- Carries the centre contact of a mains bulb cap and keeps it apart from the threaded metal shell.
- Datum: underside of the shell's floor, on the cap's axis.
- Shell: 0.3 mm sheet, flat out to 15.3 mm diameter, with a 13.2 mm hole. Four half-round notches of 1 mm diameter are cut in the hole's edge. The shell is finished before this part is made.
- Contact: head 9 mm across, 1.2 mm thick, its upper face 3.7 mm below the datum. Its 4.00 mm shank reaches 0.9 mm above the datum and is pressed in from below. The head must stand proud.
- Above: a flat-bottomed driver cup rests on this part, 1.3 mm over the datum.
- Load: 120 N upwards on the contact.
- 240 V; at least 4 mm along the surface between contact and shell. Up to 100 °C, flame retardant.
- Yearly need: 500,000.

Moulding this part straight onto the shell saves a joint. The plastic, white PBT with 30% glass and a V0 rating, flows through the hole and grips the floor from both sides: a shoulder 15.2 mm across below and a bead 14.8 mm across above. It also fills the four notches, so it can't turn.

The 120 N goes from the contact's seat into the shoulder, which bears on about 43 mm² of floor: 2.8 MPa if centred.

The nose widens from 10.8 mm to the shoulder. That gives over 5 mm of surface between contact and shell, and lets the mould open. A ring-shaped pocket cores it from inside, leaving a 1.2 mm web and a boss with a wall of about 1.2 mm. The boss's 3.96 mm bore grips the shank by 0.04 mm, a strain of 1%. The recess round the head is 0.6 mm deep, so half the head stands proud.

The part in CadQuery (millimetres):

```python
"""Insulator. z = 0 is the tip of the centre contact, 4.9 mm below the datum (the underside of the shell's floor); z points up into the cap."""

import cadquery as cq

FLOOR_Z = 4.9
SHELL_T = 0.3
NOSE_D, NOSE_Z, NOSE_R, FLANGE_D, LAND = 10.8, 0.6, 0.8, 15.2, 0.4
FLOOR_HOLE, BEAD_D, INSULATOR_TOP, INSULATOR_WALL = 13.2, 14.8, 6.2, 1.2  # moulded round the edge of the shell's floor
KEY_D, KEYS = 1, 4  # notches in that edge keep the insulator from turning
CONTACT_D, HEAD_H = 9, 1.2  # contact plate of the E27 cap
SHANK_D = 4
GRIP, PLAY = 0.04, 0.1  # interference on a diameter; clearance on a side


def corner(r, z):
    """Selects the sketch's corner that lies nearest to this (radius, height) point."""
    return cq.selectors.NearestToPointSelector((r, z, 0))


bore, recess, wall = (SHANK_D - GRIP) / 2, CONTACT_D / 2 + PLAY, INSULATOR_WALL
groove, bead, sheet_top = FLOOR_HOLE / 2, BEAD_D / 2, FLOOR_Z + SHELL_T
pocket = [(NOSE_D / 2 - wall / 2, HEAD_H + wall), (bore + wall + PLAY, HEAD_H + wall)]
profile = [
    (bore, HEAD_H), (recess, HEAD_H), (recess, NOSE_Z),  # seat of the contact
    (NOSE_D / 2, NOSE_Z), (FLANGE_D / 2, FLOOR_Z - LAND), (FLANGE_D / 2, FLOOR_Z),  # nose, which bears on the shell's floor
    (groove, FLOOR_Z), (groove, sheet_top), (bead, sheet_top), (bead - PLAY, INSULATOR_TOP),  # bead on the floor's inside
    (groove - wall + PLAY, INSULATOR_TOP), (groove - wall, FLOOR_Z - LAND), *pocket,  # cored from inside
    (bore + wall, INSULATOR_TOP), (bore, INSULATOR_TOP),
]
half = (
    cq.Sketch()
    .polygon([*profile, profile[0]])
    .vertices(corner(NOSE_D / 2, NOSE_Z))
    .fillet(NOSE_R)
    .reset()
    .vertices(corner(*pocket[0]) + corner(*pocket[1]))
    .fillet(wall / 3)
    .reset()
)
keys = (
    cq.Workplane("XY", origin=(0, 0, FLOOR_Z))
    .polarArray(groove, 0, 360, KEYS)
    .circle(KEY_D / 2)
    .extrude(SHELL_T)
)
insulator = (
    cq.Workplane("XZ")
    .placeSketch(half)
    .revolve(360, (0, 0, 0), (0, 1, 0))
    .union(keys)
)

result = insulator
```
